An 8 g camera in the nose of a model aeroplane has to be held by its two M2 side screws, 5 mm long, and allow a few degrees of tilt. From the screws' axis, the camera's body is 19 mm wide, reaches 9.5 mm up and down, 11 back and 5 forward, and has a 14 mm lens in front; its threads are 4.5 mm deep. The part is glued to a plywood tongue, 18 mm wide, whose top lies 12 mm below the axis and which runs from 12 to 5 mm behind it. Foam walls stand 12 mm either side of the centre plane up to 8 mm below the axis, and 17 mm above that. Cooling air must pass beside the camera. Annual quantity: 1,500.

Two side screws and a flat seat call for a U: a floor and two cheeks. With the camera 19 mm wide and the lower walls 24 apart, 2.5 mm is left on each side. Cheeks 1.6 mm thick bring the bracket to 22.2 mm and still let it slide in. The screw heads stand out above, where the walls are further apart.

Each cheek has a 2.3 mm hole. The screw then reaches 3.4 mm into the camera, short of the thread's end. The floor is 1.6 mm thick and lies 0.9 mm under the body, which lets the camera tilt up by about 5° before its rear edge touches.

The cheeks stop 5 mm above the axis and slope down toward the rear, which leaves about a third of the camera's sides open to the air.

It is printed in PLA, standing on its floor, without support.

CAD program (CadQuery, mm):

```python
"""Camera bracket. About the camera's pivot."""

import cadquery as cq

CAMERA_Z = 49
CAMERA_W = 19
BRACKET_T, BRACKET_REAR = 1.6, -12
PLY = 2
SHELF_Z = 35
SHELF_TOP = SHELF_Z + PLY

floor = SHELF_TOP + BRACKET_T - CAMERA_Z
cheek = [(BRACKET_REAR, floor - BRACKET_T), (5, floor - BRACKET_T), (5, 5), (-5, 5), (BRACKET_REAR, floor + 2)]

camera = (
    cq.Workplane("XY", origin=(0, 0, floor))
    .box(40, CAMERA_W, 20 - floor, centered=(True, True, False))
)
pivot = cq.Workplane("XZ").circle(1.15).extrude(CAMERA_W, both=True)

bracket = (
    cq.Workplane("XZ")
    .polyline(cheek)
    .close()
    .extrude(CAMERA_W / 2 + BRACKET_T, both=True)
    .edges("|Y")
    .fillet(1)
    .cut(camera)
    .cut(pivot)
)

result = bracket
```
